A ramp in each leg of a positioner turns level travel into lift. It moves with a level slide and carries a free, sloping one. Origin: middle of the level rail's top face; x outward, y along the rail, z up, in mm.

- Level rail, 60 × 11: M3 threads at (0, ±22.5), usable to 4 deep; 3 mm dowels at (0, ±14) standing 3 high. The slide's fixed body lies 0.5 below the rail's top.
- Sloping slide: its underside, 60 × 30, rises outward at 30°, with its middle at x −7, z 10.5.
- It is held by two M3 screws from above, on its centre line, 5.5 and 23 up the slope from its middle. They need 6 of thread.
- Two 2 mm dowels locate it, 0 and 15 up the slope, 9.5 towards +y.
- The screws into the level rail must be reachable with the sloping slide in place.
- Nothing beyond x 30.
- Load: 5 N down, or 25 N up when the unit is lifted. 120 a year.

Access decides the shape. The sloping slide is 30 mm wide and the level rail's screws lie 22.5 mm out, so the lower part of the wedge has wings, 60 mm across, which put the screws in the open. Further up the slope it narrows to the slide's own 30. Deep counterbores leave 5 mm under the heads, and an 8 mm screw enters the rail by 3.

The slope's seat is 43.5 mm long. At its lower end the wedge is down to 3.75 mm high, so I stop there and let the stiff slide overhang by 16.5. The outer face stands upright, 21 mm from the middle.

I mill it from 7075 aluminium, square to the slope first, with the seat, threads and pressed dowel holes from one zero. Then it goes on an angle plate for the sole and outer face. The holes for the rail's dowels have 0.05 mm of slip. Sides and end carry a few spare threads.

The part in CadQuery (millimetres):

```python
"""Wedge. Drawn with x up the slope, z = 0 on the slope and the origin under the middle of the sloping slide, here called the guide.
SOLE is the brief's origin: the middle of the level rail's top face, x outward, z up."""

import math
import cadquery as cq

PITCH = {1.6: 0.35, 2: 0.4, 2.5: 0.45, 3: 0.5}  # ISO metric coarse
CLEARANCE = {1.6: 1.8, 2: 2.4, 3: 3.4, 6: 6.6}
COUNTERBORE = {1.6: 3.3, 2: 4.2, 3: 6, 6: 11}
DRILL_POINT = 140
DOWEL_D = 2
RAIL_DOWEL_D = 3
DOWEL_DEPTH = 3.5
DOWEL_RUN_OUT = 0.6
REAM_STOCK = 0.1
DOWEL_SLIP = 0.05  # a dowel is pressed into the bare piece below and slips into the one above, so that no roller is loaded
LEAD_IN = 0.3
EDGE = 0.3
SINK = {1.6: 2.2, 2: 2.6, 2.5: 3.4, 3: 3.6}  # chamfered mouths of the holes in the outer faces
STAGE_L = 60
STAGE_W = 30
RAIL_PITCH = 15
RAIL_HOLES_X = [k * RAIL_PITCH for k in (-1.5, -0.5, 0.5, 1.5)]
RAIL_DOWELS_X = [-14, 0, 14]
RAIL_SCREW_Y = 9.5
GUIDE_SCREWS = [(-5.5, 0), (-23, 0)]
GUIDE_DOWELS = [(x, -RAIL_SCREW_Y) for x in (0, -RAIL_PITCH)]
SLOPE = 30
SIN, COS = (f(math.radians(SLOPE)) for f in (math.sin, math.cos))
GUIDE_IN, GUIDE_UP = 7, 10.5  # from the middle of the sole
WING_X, WING_R, WEDGE_EDGE = 13.5, 3.5, 0.8
WEDGE_DEPTH = (GUIDE_UP + WING_X * SIN) / COS
WEDGE_BACK = 21  # the upright outer face, from the middle of the sole
WEDGE_GRIP = 5
WEDGE_THREAD_DEPTH = 7
WEDGE_SIDE_HOLES = [(22.5, -3.2), (24.2, -6.7)]
WEDGE_END_HOLES = [(-7.5, -3.3), (7.5, -3.3)]
WEDGE_BACK_HOLES, WEDGE_BACK_D = [(y, 18.5) for y in (-7.5, 0, 7.5)], 1.2
SPARE_DEPTH = 3.5
SOLE = cq.Plane(
    origin=(GUIDE_IN * COS - GUIDE_UP * SIN, 0, -GUIDE_IN * SIN - GUIDE_UP * COS),
    xDir=(COS, 0, -SIN),
    normal=(SIN, 0, COS),
)  # the middle of the wedge's sole
SOLE_OVER = cq.Plane(origin=SOLE.origin, xDir=SOLE.xDir, normal=-SOLE.zDir)
BACK = cq.Plane(origin=SOLE.toWorldCoords((WEDGE_BACK, 0, 0)), xDir=(0, 1, 0), normal=SOLE.xDir)
GUIDE_ON_WEDGE = cq.Plane(origin=(0, 0, 0), xDir=(-1, 0, 0), normal=(0, 0, 1))


def turned(points):
    """A cutter that hangs from the origin, from its half profile."""
    return cq.Workplane("XZ").polyline([(0, 0)] + points).close().revolve(360, (0, 0, 0), (0, 1, 0)).val()


def mouth(d, sink=None):
    if sink:
        return [(sink / 2, 0), (d / 2, -(sink - d) / 2)]
    return [(d / 2, 0)]


def drilled(d, depth):
    return [(d / 2, -depth), (0, -depth - d / 2 / math.tan(math.radians(DRILL_POINT / 2)))]


def tapped(d, depth, sink=None):
    drill = d - PITCH[d]
    return turned(mouth(d, sink) + [(d / 2, -depth), (drill / 2, -depth)] + drilled(drill, depth + 2 * PITCH[d]))


def dowel_hole(d=DOWEL_D):
    drill = d - REAM_STOCK
    return turned(
        mouth(d, d + 2 * LEAD_IN)
        + [(d / 2, -DOWEL_DEPTH), (drill / 2, -DOWEL_DEPTH)]
        + drilled(drill, DOWEL_DEPTH + DOWEL_RUN_OUT)
    )


def at(plane, points, cutter):
    return cq.Workplane(plane).pushPoints(points).eachpoint(lambda loc: cutter.moved(loc), True)


WEDGE_SCREWS = [(0, RAIL_HOLES_X[0]), (0, RAIL_HOLES_X[-1])]
WEDGE_DOWELS = [(0, y) for y in RAIL_DOWELS_X[::2]]

wedge = (
    cq.Workplane("XY")
    .polyline([
        (-WING_X, -STAGE_L / 2),
        (WING_X, -STAGE_L / 2),
        (WING_X, -STAGE_W / 2),
        (STAGE_L / 2, -STAGE_W / 2),
        (STAGE_L / 2, STAGE_W / 2),
        (WING_X, STAGE_W / 2),
        (WING_X, STAGE_L / 2),
        (-WING_X, STAGE_L / 2),
    ])
    .close()
    .extrude(-WEDGE_DEPTH)
)
wedge = wedge.edges("|Z").edges(">X").chamfer(WEDGE_EDGE)
wedge = wedge.edges("|Z").edges(">Y or <Y").edges(">X").chamfer(WEDGE_EDGE)
wedge = (
    wedge.edges("|Z")
    .edges(cq.selectors.BoxSelector((0, -STAGE_W / 2 - 1, -WEDGE_DEPTH), (WING_X + 1, STAGE_W / 2 + 1, 0)))
    .fillet(WING_R)
)
wedge = wedge.faces(">Z").edges().chamfer(EDGE)

# the sole and the upright outer face
wedge = wedge.intersect(
    cq.Workplane(SOLE)
    .center(WEDGE_BACK - STAGE_L / 2, 0)
    .box(STAGE_L, 2 * STAGE_L, STAGE_L, centered=(True, True, False))
)
# the outer face's upright edges
wedge = wedge.cut(
    cq.Workplane(SOLE)
    .pushPoints([(WEDGE_BACK, -STAGE_W / 2), (WEDGE_BACK, STAGE_W / 2)])
    .polygon(4, 2 * WEDGE_EDGE)
    .extrude(STAGE_L)
)

wedge = (
    wedge.copyWorkplane(cq.Workplane(SOLE).workplane(offset=WEDGE_GRIP + WEDGE_DEPTH))
    .pushPoints(WEDGE_SCREWS)
    .cboreHole(CLEARANCE[3], COUNTERBORE[3], WEDGE_DEPTH, WEDGE_GRIP + WEDGE_DEPTH)
)
wedge = wedge.cut(at(SOLE_OVER, WEDGE_DOWELS, dowel_hole(RAIL_DOWEL_D + DOWEL_SLIP)))
wedge = wedge.cut(at(GUIDE_ON_WEDGE, GUIDE_DOWELS, dowel_hole()))
wedge = wedge.cut(at(GUIDE_ON_WEDGE, GUIDE_SCREWS, tapped(3, WEDGE_THREAD_DEPTH)))
for side in (-1, 1):
    face = cq.Plane(origin=(0, side * STAGE_W / 2, 0), xDir=(-side, 0, 0), normal=(0, side, 0))
    wedge = wedge.cut(at(face, [(-side * x, z) for x, z in WEDGE_SIDE_HOLES], tapped(2.5, SPARE_DEPTH, SINK[2.5])))
end = cq.Plane(origin=(STAGE_L / 2, 0, 0), xDir=(0, 1, 0), normal=(1, 0, 0))
wedge = wedge.cut(at(end, WEDGE_END_HOLES, tapped(2, SPARE_DEPTH, SINK[2])))
wedge = wedge.cut(at(BACK, WEDGE_BACK_HOLES, turned(mouth(WEDGE_BACK_D) + drilled(WEDGE_BACK_D, WEDGE_BACK_D))))

result = wedge
```
